Background: a robot's forearm tilts at the end of its boom. This is the axis it tilts on. Distances are from the outer face of the forearm's right yoke.

- Right yoke: 0 to 10 mm, 20 mm bore, with four M3 threads on a 29 mm circle.
- Boom's tongue: 12 to 35 mm, with two plain bushes for 20 mm.
- Worm wheel, fixed to the forearm: 37 to 74 mm, 20 mm bore.
- Left yoke: 74 to 84 mm, 20 mm bore.
- Load: at peak torque the worm pushes the wheel with about 5 kN, 25 mm to the side of the tongue's middle.
- It must not creep out, and must come out for service after years of mud and rain.
- 30 a year.

The worm's push and the tongue's reaction are 25 mm apart, so the pin carries about 5 kN × 25 mm = 125 N m. A 20 mm round has 785 mm³, which gives 160 MPa. That is comfortable for 42CrMo4, and would leave soft stainless little margin for shocks.

The shank is 19.94 mm in diameter and 84 mm long, so it fills every bore and ends flush with the left yoke. A head 38 mm across and 4 mm thick lies on the right yoke. Four 3.4 mm holes on the 29 mm circle take M3 screws, which keep the pin from creeping or turning in the yoke.

A pin like this sticks after years outdoors. An M8 thread, 10 mm deep from the head's face, takes a puller. Everything lies on one axis or in the head's face, so it is turned from bar and then drilled.

CAD program (CadQuery, mm):

```python
"""Wrist pin. z = 0 lies on the right yoke's outer face and z runs outward, so the shank's end, 84 mm in, lies at z = -84."""

import cadquery as cq

PITCH = {3: 0.5, 4: 0.7, 5: 0.8, 6: 1, 8: 1.25, 10: 1.5, 12: 1.75, 17: 1}
CLEAR = {3: 3.4, 4: 4.5, 5: 5.5, 6: 6.6, 8: 9, 10: 11}
LEAD_IN = 0.5
PLAY = 0.06
WRIST_BUSH = (20, 23, 11.5, 30, 1.5)
WRIST_CAP = (38, 4)
YOKE_Y = (32, 42)


def tapped(level, size, depth):
    """A blind thread down from z = level, with its tap drill three pitches deeper."""
    core, end = round(size - PITCH[size], 1), depth + 3 * PITCH[size]
    return (
        cq.Workplane("XZ", origin=(0, 0, level))
        .polyline([
            (0, 0),
            (size / 2, 0),
            (size / 2, -depth),
            (core / 2, -depth),
            (core / 2, -end),
            (0, -end - 0.18 * core),
        ])
        .close()
        .revolve(360, (0, 0), (0, 1))
    )


shank = (
    cq.Workplane("XY")
    .circle((WRIST_BUSH[0] - PLAY) / 2)
    .extrude(-2 * YOKE_Y[1])
    .faces("<Z")
    .edges()
    .chamfer(LEAD_IN)
)
cap = (
    cq.Workplane("XY")
    .circle(WRIST_CAP[0] / 2)
    .extrude(WRIST_CAP[1])
    .edges("%CIRCLE")
    .chamfer(LEAD_IN)
)
screws = (
    cq.Workplane("XY")
    .polarArray(29 / 2, 45, 360, 4)
    .circle(CLEAR[3] / 2)
    .extrude(WRIST_CAP[1])
)

result = (
    shank.union(cap)
    .cut(tapped(WRIST_CAP[1], 8, 10))  # for a puller
    .cut(screws)
)
```
